One shaft carries both the motor's rotor and the impeller of a rescue boat's waterjet. z forward from the jet's aft end, in mm.
- Bearings 6001 (12 x 28 x 8), aft faces at z 116 and 213.5. The aft one takes thrust both ways, held by a DIN 471 circlip.
- Rotor: bore 16, z 147 to 206, bonded.
- Two lip seals for 12 mm shafts, z 98 to 112, fitted from aft.
- Impeller: bore 12, z 60 to 96, driven by a 4 x 22 pin at z 92; kept on by a 4 thick washer and an M8 lock nut, which must not clamp it against the pin.
- 3.5 N m, 205 N thrust, 5,000 rpm.
- Aft end in salt water with sand. 600 a year.

Salt water asks for 316, which is too soft for sandy seal lips and can't be hardened by heat. So the band under the seals, z 96 to 113, is ground to 11.87 mm and hard-chromed by 0.05 a side, up to the 11.97 mm of the track around it.

The shaft is turned from bar, 177.5 mm long, and its seats are ground. Each end has a centre, 3 mm across and 60 degrees, so that both bearing seats and the track can be ground true to each other between centres. With a flat front face the shaft couldn't be held that way. The bearing seats are 12.005 mm for a light press. Seals and impeller slide over the slightly smaller track. A 19 mm collar stops the rotor at z 206, and a groove 11.5 mm across takes the circlip.

The shoulder for the washer is at z 59.7, so the nut tightens on the shaft and leaves the impeller 0.3 mm free. The pin bears only torque and thrust. At its 4 mm hole the torque gives 3,500 / 230 = 15 MPa before stress concentration. Both mouths of the hole are countersunk to 5.4 mm, since the seal lips pass over them.

The part in CadQuery (millimetres):

```python
"""Jet shaft."""

import math
import cadquery as cq

SHAFT_D = 12
BEARING_W = 8
BEARING_AFT = 116
BEARING_FRONT = 213.5
SEAL_W = 7
TAIL_END = 98
STACK_AFT = 149
STACK_L = 55
ROTOR_BORE = 16
ROTOR_OVER = 2
COLLAR_D = 19
COLLAR_L = 3
SHAFT_END = 44
SHAFT_THREAD = 8
PIN_Z = 92
PIN_D = 4
PIN_SINK = 5.4
IMPELLER_AFT = 60
SHAFT_STEP = IMPELLER_AFT - 0.3  # the nut draws its washer against this shoulder, so the pin bears only torque and thrust


def turned(profile):
    """The half section of a round piece about z, from (radius, z) corners."""
    return cq.Workplane("XZ").polyline(profile).close()


SHAFT_CLIP_GROOVE = 11.5
SHAFT_CLIP_SLOT = 1.1
ROTOR_FRONT = STACK_AFT + STACK_L + ROTOR_OVER
SHAFT_FRONT, SEAT_D, TRACK_D = BEARING_FRONT + BEARING_W, SHAFT_D + 0.005, SHAFT_D - 0.03  # ground: bearing seats k5, and the track that seals and impeller slide onto
RELIEF_D, RELIEF_W = 6.2, 3
CHROME_T, CHROME_FROM, CHROME_TO = 0.05, TAIL_END - 2, TAIL_END + 2 * SEAL_W + 1  # the band under the seals is ground so much under size, and hard-chromed up to it
BAND_D = TRACK_D - 2 * CHROME_T  # the steel under the chrome, which isn't drawn
SHAFT_AFT_OUTSIDE = [(SHAFT_THREAD / 2 - 1, SHAFT_END), (SHAFT_THREAD / 2, SHAFT_END + 1), (SHAFT_THREAD / 2, SHAFT_STEP), (5.5, SHAFT_STEP), (TRACK_D / 2, SHAFT_STEP + 1.5),
                     (TRACK_D / 2, BEARING_AFT - 0.6), (SEAT_D / 2, BEARING_AFT - 0.4), (SEAT_D / 2, BEARING_AFT + BEARING_W), (ROTOR_BORE / 2 - 0.5, BEARING_AFT + BEARING_W),
                     (ROTOR_BORE / 2 - 0.015, BEARING_AFT + BEARING_W + 0.5), (ROTOR_BORE / 2 - 0.015, ROTOR_FRONT), (COLLAR_D / 2, ROTOR_FRONT)]
SHAFT_FRONT_OUTSIDE = [(SEAT_D / 2 - 0.5, SHAFT_FRONT), (SEAT_D / 2, SHAFT_FRONT - 0.5), (SEAT_D / 2, BEARING_FRONT), (ROTOR_BORE / 2, BEARING_FRONT), (ROTOR_BORE / 2, ROTOR_FRONT + COLLAR_L), (COLLAR_D / 2, ROTOR_FRONT + COLLAR_L)]
CENTRE_D = 3  # 60 degrees, at both ends: seats and track are ground between centres

shaft = turned([(0, SHAFT_END + CENTRE_D / 2 * math.sqrt(3)), (CENTRE_D / 2, SHAFT_END), *SHAFT_AFT_OUTSIDE, *SHAFT_FRONT_OUTSIDE[::-1], (CENTRE_D / 2, SHAFT_FRONT), (0, SHAFT_FRONT - CENTRE_D / 2 * math.sqrt(3))]).revolve(360, (0, 0, 0), (0, 1, 0))
for d, z, wide in ((SHAFT_CLIP_GROOVE, BEARING_AFT, SHAFT_CLIP_SLOT), (RELIEF_D, SHAFT_STEP, RELIEF_W), (BAND_D, CHROME_TO, CHROME_TO - CHROME_FROM)):
    shaft = shaft.cut(turned([(d / 2, z - wide), (SHAFT_D, z - wide), (SHAFT_D, z), (d / 2, z)]).revolve(360, (0, 0, 0), (0, 1, 0)))
shaft = shaft.cut(cq.Workplane("YZ", origin=(0, 0, PIN_Z)).circle(PIN_D / 2).extrude(SHAFT_D, both=True))
for side in (1, -1):  # both mouths are countersunk, for the seals' lips pass over them
    shaft = shaft.cut(cq.Workplane(obj=cq.Solid.makeCone(PIN_SINK / 2 - 1, PIN_SINK / 2 + 1, 2, cq.Vector(side * (SHAFT_D / 2 - 1), 0, PIN_Z), cq.Vector(side, 0, 0))))

result = shaft
```
